- A cross-member inside the welded column of a lifting machine. It ties the side walls together where the front plate is open, and stops the lift at its top.
- Datum: the axis of the upright ball screw.
- Side walls: inner faces at ±216 mm. At this part's height each is cut away by a hatch, from 12 mm ahead of the axis to 138 mm behind it. Front plate: inner face 77 mm ahead, open between ±76 mm.
- The screw, 25 mm across, ends 10 mm above this part's underside. It turns freely, and is fitted upright from behind.
- Two rubber buffers with M8 studs, 12 mm long, hang from the underside at ±21 mm, 32 mm behind the axis.
- A runaway upward brings an estimated 27 J and squeezes them by 6 mm: about 9 kN in all.
- A drive unit passes up and down in front, within ±75 mm and up to 45 mm ahead of the axis.
- A lubricator passes up and down behind, within ±50 mm and from 62 mm behind the axis. Cables and oil lines run from 78 mm behind it.
- 150 a year.

This is one flat S235 plate, 16 mm thick, laser-cut and welded to both walls and to the front plate's two uprights.

A slot 28 mm wide, open to the rear, lets the screw come in from behind and leaves 1.5 mm all round. The middle of the front edge is cut back to 28 mm ahead of the axis, so the drive passes with 17 mm to spare. What remains is a strip 76 mm deep, with a wing at each end that runs forward to the front plate.

The slot nearly parts the strip, so I count each half as a cantilever from its wing. With 4.5 kN at 119 mm, a section of 76 x 16 mm sees about 165 MPa, under the 235 MPa yield. The hatch leaves only 65 mm of each end on the wall. Alone, at 195 mm, that would see about 316 MPa, so the 76 mm along the front plate must carry too, and both are welded over their full length, above and below. The wing is weakest from its inner corner to the rear end of the weld on the wall, a section of 79 x 16 mm. There the 4.5 kN bends at 96 mm and twists at 136 mm: about 127 MPa, and 103 MPa in shear, which together count as 220 MPa. That is still under yield, but with little to spare. The buffer holes are tapped right through, which gives the studs their full 12 mm.

The model, in FreeCAD:

```python
"""Screw bridge."""

import FreeCAD as App
import Part
from FreeCAD import Vector


def grid(xs, ys):
    return [(x, y) for x in xs for y in ys]


def both(size):
    return (-size, size)


COL_X = 224
COL_FRONT = -197
FRONT_T = 20
WALL_T = 8
COL_INSIDE = COL_FRONT + FRONT_T
SCREW_Y = -100
BRIDGE_Y = (-128, -52)
BRIDGE_T = 16
BRIDGE_SLOT = 28
BRIDGE_WING = 140
BUFFER_STUD = (8, 12)
UPPER_BUFFERS = grid(both(21), [-68])


def holes(face, spots, across, deep):
    return [
        Part.makeCylinder(across / 2, deep, face + Vector(x, y, 0), Vector(0, 0, -1))
        for x, y in spots
    ]


def make_screw_bridge():
    front = COL_INSIDE - SCREW_Y
    width = 2 * (COL_X - WALL_T)
    bridge = Part.makeBox(width, BRIDGE_Y[1] - COL_INSIDE, BRIDGE_T, Vector(-width / 2, front, 0))

    reach = BRIDGE_Y[0] - COL_INSIDE
    notch = Part.makeBox(2 * BRIDGE_WING, 2 * reach, BRIDGE_T, Vector(-BRIDGE_WING, front - reach, 0))
    upright = [e for e in notch.Edges if e.BoundBox.ZLength > BRIDGE_T / 2]
    notch = notch.makeFillet(8, upright)

    r = BRIDGE_SLOT / 2
    sides = Part.makePolygon([Vector(r, 0, 0), Vector(r, 100, 0), Vector(-r, 100, 0), Vector(-r, 0, 0)])
    end = Part.Arc(Vector(-r, 0, 0), Vector(0, -r, 0), Vector(r, 0, 0)).toShape()
    slot = Part.Face(Part.Wire(sides.Edges + [end])).extrude(Vector(0, 0, BRIDGE_T))

    studs = holes(Vector(0, -SCREW_Y, BRIDGE_T), UPPER_BUFFERS, BUFFER_STUD[0], BRIDGE_T)
    return bridge.cut([notch, slot] + studs).removeSplitter()


result = make_screw_bridge()
Part.show(result)
```
